Cables for a welding robot come down a steel mast that turns with the robot, and this part ties the mast's foot to the turret. The mast is a 42 mm tube standing upright on a horizontal cable tray. It is to be welded to this part, and so is the tray. Measured from the mast's axis and the tray's top, the turret's flat vertical face has four M8 threads: at 100 mm across and 22, 52 and 82 mm up, and at 62 mm across and 14 mm up. The mast's axis stands 31 mm in front of that face. The face begins 48 mm across up to a height of 26 mm, and 86 mm across above that; nearer the mast the turret stands at least 4 mm further back. The tray ends 25 mm across. Allow a pull of 100 N in any direction at the mast's top, 1.19 m above the tray. A cable harness passing over the part needs a place for a tie. Yearly need: 300.

With the mast's axis 31 mm from the turret and a tube radius of 21 mm, a plate 10 mm thick fills the gap exactly. So the part is one flat piece of laser-cut S235, without bends or spacers.

It is 140 mm wide and 105 mm high. The mast is welded along the full height near one end, and the tray along the 47 mm of the bottom edge that stand on it. Beyond the outer screws 18 mm of plate remain. The lowest screw's head clears the tray's end by 30 mm.

A pull of 100 N square to the turret's face gives 100 × 1.19 = 119 N m, which twists the plate between mast and screws. The tie's hole leaves 85 mm of the height below it, and 3 × 119,000 / (85 × 10²) is 42 MPa, low for this steel even if the tray helps nothing. The screw holes are 9 mm, which takes up welding distortion. A 10 mm hole near the top edge takes the cable tie. The plate is tumbled before welding, so no sharp edge meets the harness.

CAD program (OpenSCAD, mm):

```openscad
/*
Mast plate, drawn lying flat: x runs from the mast's axis toward the screws,
y is the height, with the tray's top at y = 200, and z runs from the mast's
side to the turret.
*/

$fn = 96;

eps = 0.01;

CLEARANCE = 9;  // M8

MAST_FACE = 152;
MAST_HOLES = [[100, MAST_FACE, 282], [100, MAST_FACE, 252], [100, MAST_FACE, 222], [62, MAST_FACE, 214]];
TRAY_LUG = [-164, 0, 194];
TRAY_THICKNESS = 6;
TRAY_TOP = TRAY_LUG.z + TRAY_THICKNESS;
PLATE_TOP = 305;
PLATE_TIE = 40;
PLATE_LEFT = -22;
PLATE_RIGHT = 118;
PLATE_CORNER = 5;
TIE_HOLE = 10;
thickness = 10;

// The plate's outline, with its two upper corners rounded
module outline() {
    hull() {
        translate([PLATE_LEFT, TRAY_TOP])
            square([PLATE_RIGHT - PLATE_LEFT, PLATE_TOP - PLATE_CORNER - TRAY_TOP]);
        for (x = [PLATE_LEFT + PLATE_CORNER, PLATE_RIGHT - PLATE_CORNER])
            translate([x, PLATE_TOP - PLATE_CORNER])
                circle(r = PLATE_CORNER);
    }
}

module hole(x, y, diameter) {
    translate([x, y, -eps])
        cylinder(d = diameter, h = thickness + 2 * eps);
}

difference() {
    linear_extrude(height = thickness)
        outline();
    for (p = MAST_HOLES)
        hole(p.x, p.z, CLEARANCE);
    hole(PLATE_TIE, PLATE_TOP - 15, TIE_HOLE);
}
```
